The flight controller's gyros must be kept from the rotors' vibration, so it rides on a small plate of its own, carried by four silicone dampers above the body. We need 300 a year.

From the centre, the dampers stand at (±25, ±40). Each has a 6.5 mm neck with a 1.5 mm wide groove for the plate, and a body 11 mm across.

The controller is 28 x 46 mm, long side along y, weighs 16 g and is held by double-sided tape. Plugs stick out 3 mm from its long sides. Their leads then bend down past the plate at x = ±31, within 5 mm of the x axis, and at x = ±40, 8 mm from it. They must hang free, because a lead that touches the plate passes vibration on. The plate carries nothing else.

With a 16 g load, strength hardly matters. The dampers' grooves set the thickness at 1.5 mm, and G10 sheet of that gauge is stiff, insulates the electronics, and is routed in one set-up.

The middle is a 44 x 66 mm rectangle, which gives the 28 x 46 mm controller a full bed for its tape. Its edge is 22 mm from the centre, so the nearest leads, at 31 mm, pass with about 8 mm to spare. A plain rectangle large enough to hold the dampers would come right up to those leads.

So the damper holes sit on four diagonal ears instead, each 14 mm wide. That leaves 3.75 mm of laminate round every 6.5 mm hole and covers the dampers' 11 mm bodies. The inner corners between ears and bed are rounded to 4 mm. Four short 3 mm slots lie beside the controller.

The part in FreeCAD (millimetres):

```python
"""Controller plate."""

import FreeCAD as App
import Part
from FreeCAD import Vector

TOP_T = 1.5
FAN_W = 3
DAMPERS = (50, 80)
DAMPER_NECK = 6.5
SHELF, SHELF_EAR = (44, 66), 14
SIDES = (-1, 1)


def quartered(points):
    return [(sx * x, sy * y) for x, y in points for sx in SIDES for sy in SIDES]


def grid(size, about=(0, 0)):
    return [(about[0] + x, about[1] + y) for x, y in quartered([(size[0] / 2, size[1] / 2)])]


def slot(start, end, width):
    """Round-ended bar, TOP_T thick, between two arc centres."""
    along = (end - start).normalize() * (width / 2)
    side = Vector(-along.y, along.x, 0)
    wire = Part.Wire([
        Part.LineSegment(start - side, end - side).toShape(),
        Part.Arc(end - side, end + along, end + side).toShape(),
        Part.LineSegment(end + side, start + side).toShape(),
        Part.Arc(start + side, start - along, start - side).toShape(),
    ])
    return Part.Face(wire).extrude(Vector(0, 0, TOP_T))


ear = Vector(DAMPERS[0] / 2, DAMPERS[1] / 2, 0)

plate = Part.makeBox(SHELF[0], SHELF[1], TOP_T, Vector(-SHELF[0] / 2, -SHELF[1] / 2, 0))
plate = plate.multiFuse([
    slot(Vector(-ear.x, -s * ear.y, 0), Vector(ear.x, s * ear.y, 0), SHELF_EAR)
    for s in SIDES
]).removeSplitter()

# inner corners, where the ears leave the shelf
corners = [
    e for e in plate.Edges
    if e.BoundBox.ZLength > TOP_T / 2
    and Vector(e.CenterOfMass.x, e.CenterOfMass.y, 0).Length < ear.Length - 1
]
plate = plate.makeFillet(4, corners)

for x, y in quartered([(18, 12)]):
    plate = plate.cut(slot(Vector(x, y * 0.6, 0), Vector(x, y * 1.4, 0), FAN_W))

for x, y in grid(DAMPERS):
    plate = plate.cut(Part.makeCylinder(DAMPER_NECK / 2, TOP_T + 2, Vector(x, y, -1)))

result = plate
Part.show(result)
```
